At the back of a mower sits a sheet-metal box for batteries and electronics, with a filled fuel tank and its seat, about 30 kg together, on its roof. The piece wanted is the fixed rear end that stiffens the box and frames the battery door. It fits inside a shell 713 mm wide, with the roof's underside 221 mm above the chassis edge on which the box stands. Batteries with their straps slide out to the rear: they stand up to 176 mm above that edge, and from 318 mm left of the middle to 99 mm right of it. The control board, to their right and up to 325 mm from the middle, is reached through the same door. The door is 696 mm wide and reaches from 27 mm below the edge, over the chassis' rear wall, up to the roof's underside; its upper three M6 screws, at the middle and 300 mm either side, enter this piece 209 mm above the edge. It must keep out splashes. One per machine, 300 a year.

The batteries and the control board together need nearly the whole width, so what remains is a frame with three sides. It is laser-cut from 2 mm DC01 and welded into the shell's end.

The opening is 648 mm wide and 197 mm high. That leaves 6 mm beside the outermost battery and 21 mm above the straps. The right leg stands 1 mm in front of the control board's outer edge, so the board, once unscrewed, is moved a little toward the middle before it comes out. It is open at the bottom, so a battery slides out without being lifted over a sill.

The legs are 32.5 mm wide and the top strip is 24 mm high. The door overlaps the frame by 24 mm at the sides and top, and the chassis' rear wall by 27 mm below the opening, which sheds splashes. Standing on edge under the roof, the frame also keeps the shell from leaning sideways under the tank.

Three 8.7 mm holes in the top strip take pressed-in M6 nuts, so the door's screws can be turned from outside alone.

CAD program (FreeCAD, mm):

```python
"""Box rear. x = 0 is the middle and z points up; the chassis edge on which the box stands is at z = 355, and the face toward the door at y = 0."""

import FreeCAD as App
import Part
from FreeCAD import Vector

CLINCH_HOLE = 8.7  # for self-clinching nuts M6
SLIP = 0.5  # a side, where a bent and coated channel goes over its partner
TUB_HALF = 356
TUB_TOP = 355
SKIN_T = 2
BOX_Z = (328, 578)
BOX_HALF = TUB_HALF + SLIP + SKIN_T
DOOR_HALF, DOOR_Z, DOOR_LAP = 348, (BOX_Z[0], BOX_Z[1] - SKIN_T), 24
PANEL_SCREWS = [(x, z) for z in (DOOR_Z[0] + DOOR_LAP / 2, DOOR_Z[1] - DOOR_LAP / 2) for x in (-300, 0, 300)]


def plate(half, top, radius):
    """A plate on the chassis edge, as thick as the skin, with its two top corners rounded."""
    box = Part.makeBox(2 * half, SKIN_T, top - TUB_TOP, Vector(-half, -SKIN_T, TUB_TOP))
    corners = [e for e in box.Edges if e.BoundBox.YLength > SKIN_T / 2 and e.CenterOfMass.z > top - 0.01]
    return box.makeFillet(radius, corners)


def holes(points, d):
    return [Part.makeCylinder(d / 2, SKIN_T, Vector(x, 0, z), Vector(0, -1, 0)) for x, z in points]


wall = plate(BOX_HALF - SKIN_T, BOX_Z[1] - SKIN_T, SKIN_T)
wall = wall.cut(plate(DOOR_HALF - DOOR_LAP, DOOR_Z[1] - DOOR_LAP, 10))
wall = wall.cut(holes(PANEL_SCREWS[3:], CLINCH_HOLE))

result = wall.removeSplitter()
Part.show(result)
```
